- Closes the gap where a drone's arm leaves its two-part plastic body, against spray and rinsing water.
- Datum: arm axis, x = 0 at the body's outer face, outward positive.
- The arm is an octagonal aluminium tube, 38 mm across flats, with 4 mm corner radii. The collar can be slid on from a free end.
- The body's hole is 48 mm across and is split along the arm's middle. The two halves close round the collar. Their walls, which lean slightly, lie between x = 0 and x = -3.7.
- Inside, a metal clamp starts at x = -7, and the body leaves room out to a radius of 27.5 mm. Outside, the nearest part is at x = 15.
- The arm trembles in flight but doesn't slide.
- Sun, farm chemicals, 0 to 40 °C.
- 12,000 a year.

EPDM stands sun, water and most spray chemicals, and is soft enough to follow the arm's trembling. At 12,000 a year it is moulded, with a core for the octagon.

The bore is 37.2 mm across flats, so the rubber grips the arm by 0.4 mm on each side and needs no glue. A groove 48 mm across and 3.9 mm wide takes the body's wall. Since the body closes in two halves, the flanges needn't be forced through the hole.

The outer flange is 55 mm across and covers the edge of the hole by 3.5 mm. It slopes away to a thin rim, so water runs off. The inner flange is smaller, 52 mm, and only 2.7 mm thick. It ends at x = -6.5, which leaves 0.5 mm to the clamp.

CAD program (CadQuery, mm):

```python
"""Arm collar. Rubber ring round the arm; the two halves of the body close into its groove."""

import math
import cadquery as cq

ARM_HOLE_D = 48
ROOT_AF = 38
ROOT_CORNER = 4
RUBBER_GRIP = 0.4  # on each side of the bore


def polar(radius, degrees):
    return (radius * math.cos(math.radians(degrees)), radius * math.sin(math.radians(degrees)))


def octagon(flats):
    return [polar(flats / 2 / math.cos(math.pi / 8), 22.5 + 45 * k) for k in range(8)]


neck = ARM_HOLE_D / 2
profile = [(-6.5, 0), (-6.5, 26), (-3.8, 26), (-3.8, neck), (0.1, neck), (0.1, 27.5), (2, 27.5), (4, 26), (5.5, 23), (5.5, 0)]

bore = (
    cq.Workplane("YZ")
    .polyline(octagon(ROOT_AF - 2 * RUBBER_GRIP))
    .close()
    .extrude(7, both=True)
    .edges("|X")
    .fillet(ROOT_CORNER)
)

collar = (
    cq.Workplane("XZ")
    .polyline(profile)
    .close()
    .revolve(360, (0, 0, 0), (1, 0, 0))
    .cut(bore)
)

result = collar
```
